This lid closes a 240 mm air duct of PC-ABS at 0.5 MPa and carries a live strip. x is measured from the duct module's left end, heights from the duct's rim.
- Duct: 7 mm wide from x 10.5 to 229.5, 14 mm round at x 24, 84, 144 and 204, wall 2.5 mm.
- At those four places a 3 mm steel shank with a 3 × 1.5 ring must pass and seal. Its 3.8 mm head ends at height 2.8, and the holder's 5 mm nose reaches up to -1.9.
- Strip: 11 × 0.5 mm, underside at height 3, with 2.2 mm wide openings at x 16, 54, 92, 136, 174 and 212.
- The lid hangs the rail in a bay 30 mm wide, on ledges 22.6 mm apart. Bosses above the ledges leave 2.6 mm.
- Two lids meet end to end and must hold together.

Yearly need: 10,000.

Air lifts the lid with about 1,770 mm² × 0.5 MPa = 890 N, so it needs a joint along the whole duct wall. I mould it in PC-ABS V0, the duct's own material, and weld it ultrasonically.

A 1 mm tongue inside the wall and a 1.5 mm lip outside hold the wall from both sides. The plate is 2 mm thick and 29.6 mm wide, so 3.5 mm of each edge rests on a ledge.

At each shank a 5.4 mm pocket squeezes the ring by 20%. A 4.2 mm hole above it lets the head through but stops the ring.

Six pegs have 4 mm shoulders that hold the strip 1 mm off the plate. Their 2 mm tips pass through it and are staked to 4 mm heads.

Two hooks at one end, with 0.7 mm barbs, snap into notches in the next lid, so one mould serves both.

The model, in FreeCAD:

```python
"""Manifold lid. Tongue and lip hold the duct's wall from both sides, and two hooks latch the next lid. As fitted, its weld ridge has melted and its pegs are staked. The duct's rim, from which the brief counts heights, lies at z 26.5."""

import FreeCAD as App
import Part
from FreeCAD import Vector
from math import radians, tan

WALL, DRAFT, PLAY = 2, 0.6, 0.2
SEAM = 0.5  # the plate stops this far short of the module's ends, and the notch leaves the hook's tip as much room
WIDTH = 34
INSIDE = WIDTH / 2 - WALL
PITCH = 60
FIRST = 24
MANIFOLD_L = 4 * PITCH
SOCKETS = [FIRST + PITCH * i for i in range(4)]
JET_SEATS = [x + PITCH / 2 for x in SOCKETS[::2]]
DUCT_W = 7
CHAMBER_D = 14
DUCT_WALL = 2.5
LID_Z = 26.5
TONGUE_H, LIP_W, LIP_H = 1, 1.2, 1.5
HOOK_L, HOOK_T, BARB_L, BARB_H = 12, 1.5, 2.5, 0.7
END_DEEP = 8
STALK_Z = 24.6
SEAL_Z = 27
SHANK_HEAD = 3.8
SHANK_SEAL = 5.4
BUS_Z = LID_Z + WALL + 1
BUS_T = 0.5
PEG_D = 2
PEGS = [x + step * (PITCH / 2 + 8) for x in JET_SEATS for step in (-1, 0, 1)]


def drafted(outline, z, length):
    """Extrudes a counterclockwise outline up from z, narrowing by the mould's draft."""
    inset = length * tan(radians(DRAFT))
    low = [Vector(x, y, z) for x, y in outline]
    high = []
    for i, p in enumerate(low):
        before = (p - low[i - 1]).normalize()
        after = (low[(i + 1) % len(low)] - p).normalize()
        n1, n2 = Vector(-before.y, before.x, 0), Vector(-after.y, after.x, 0)
        high.append(p + (n1 + n2) * (inset / (1 + n1.dot(n2))) + Vector(0, 0, length))
    wires = [Part.makePolygon(points + points[:1]) for points in (low, high)]
    return Part.makeLoft(wires, True, True)


def pins(places, d, root, tip):
    """Drafted round bosses, d across at the root."""
    length = abs(tip - root)
    way = Vector(0, 0, 1 if tip > root else -1)
    return [Part.makeCone(d / 2, d / 2 - length * tan(radians(DRAFT)), length, Vector(x, 0, root), way) for x in places]


def rounds(places, d, low, high):
    """Parallel round pegs or seats."""
    return [Part.makeCylinder(d / 2, high - low, Vector(x, 0, low)) for x in places]


def duct(out, depth):
    """The air duct's plan, grown by out and reaching depth below the lid: a narrow channel that widens only round the sockets."""
    end, width = END_DEEP + DUCT_WALL - out, DUCT_W + 2 * out
    channel = Part.makeBox(MANIFOLD_L - 2 * end, width, depth, Vector(end, -width / 2, LID_Z - depth))
    upright = [e for e in channel.Edges if e.BoundBox.ZLength > depth / 2]
    channel = channel.makeFillet(0.6, upright)
    return channel.multiFuse(rounds(SOCKETS, CHAMBER_D + 2 * out, LID_Z - depth, LID_Z)).removeSplitter()


mouth_z, edge = STALK_Z - 0.6, INSIDE - PLAY
arm, tip = edge - HOOK_T, HOOK_L + BARB_L

# one side of the plate, from the notch to the hook
half = [
    (SEAM, arm - PLAY),
    (HOOK_L - PLAY, arm - PLAY),
    (HOOK_L - PLAY, arm - 1),
    (tip + SEAM, arm - 1),
    (tip + SEAM, edge),
    (MANIFOLD_L + tip, edge),
    (MANIFOLD_L + tip, arm),
    (MANIFOLD_L + HOOK_L + 0.5, arm - BARB_H),
    (MANIFOLD_L + HOOK_L, arm - BARB_H),
    (MANIFOLD_L + HOOK_L, arm),
    (MANIFOLD_L - SEAM, arm),
]
plate = drafted([(x, -y) for x, y in half] + half[::-1], LID_Z, WALL)

tongue = duct(-PLAY / 2, TONGUE_H)
lip = duct(DUCT_WALL + PLAY / 2 + LIP_W, LIP_H).cut(duct(DUCT_WALL + PLAY / 2, LIP_H))
lip = lip.common(Part.makeBox(MANIFOLD_L - 2 * (END_DEEP + 1), WIDTH, LIP_H, Vector(END_DEEP + 1, -WIDTH / 2, LID_Z - LIP_H)))
part = plate.multiFuse([tongue] + lip.Solids + pins(SOCKETS, SHANK_SEAL + 4, LID_Z - TONGUE_H, mouth_z)).removeSplitter()

for seat in rounds(SOCKETS, SHANK_SEAL, mouth_z, SEAL_Z):
    part = part.cut(seat)
for x in SOCKETS:
    part = part.cut(Part.makeCone(SHANK_SEAL / 2 + 0.7, SHANK_SEAL / 2, 1.1, Vector(x, 0, mouth_z)))
for hole in rounds(SOCKETS, SHANK_HEAD + 2 * PLAY, SEAL_Z, LID_Z + WALL):
    part = part.cut(hole)

head_d, head_h = 2 * PEG_D, 0.7
pegs = pins(PEGS, 2 * PEG_D, LID_Z + WALL, BUS_Z)
pegs += rounds(PEGS, PEG_D, BUS_Z, BUS_Z + BUS_T)
pegs += rounds(PEGS, head_d, BUS_Z + BUS_T, BUS_Z + BUS_T + head_h)

result = part.multiFuse(pegs).removeSplitter()
Part.show(result)
```
